- Ties together the two outer arms of a scissor lift, so that they rise as one frame.
- The arms' facing sides are flat 12.7 mm steel plates, 1,044.8 mm apart. Arms are 140 mm deep.
- It joins them on their centre lines, 800 mm from the middle pivot.
- An inner pair of arms, also 140 mm deep, crosses at that pivot and lies between the outer ones. With the lift shut, the two pairs stand 16 degrees apart.
- Ribs under the deck then come down to 69 mm above this part's axis.
- Load: 5 kN passed from one arm to the other when their rollers are loaded unevenly, bending the part in an S.
- Twenty-four a year, painted with the frame.

An S-bend can come with twist, and a round tube is good at both. It also needs only two square saw cuts and a fillet weld round each end.

The moment at each end is 5 kN × 522 mm = 2.6 kN m. A tube of 88.9 × 6.35 mm has a section modulus of 31.7 cm³, so it sees about 82 MPa in S355, which leaves room for the welds.

The diameter also has to fit the shut lift. Its top stands 44 mm above its axis, 25 mm under the deck's ribs. The inner arms' centre lines are 800 × sin 16° = 220 mm away; less 70 mm of arm and 44 mm of tube, 106 mm stays free.

The length is 1,044.8 mm, so the ends butt against the arm plates and set the frame's width.

The part in CadQuery (millimetres):

```python
"""Outer cross tube."""

import cadquery as cq

T13 = 12.7
ARM_CORE = 50.8
ARM_W = ARM_CORE + 2 * T13
INNER_X = 452
BOSS_L = 101
THRUST_T = 3
THRUST_PLAY = 0.5
SHIM_PACK = 4  # shim rings beside each boss, chosen between 0 and 8 to suit the frames as welded
BOSS_GAP = THRUST_T + SHIM_PACK + THRUST_PLAY
OUTER_X = INNER_X + BOSS_L + BOSS_GAP
CROSS_TUBE_D = 88.9
CROSS_TUBE_WALL = 6.35
d = CROSS_TUBE_D
wall = CROSS_TUBE_WALL
length = 2 * OUTER_X - ARM_W

result = (
    cq.Workplane("YZ")
    .circle(d / 2)
    .circle(d / 2 - wall)
    .extrude(length / 2, both=True)
)
```
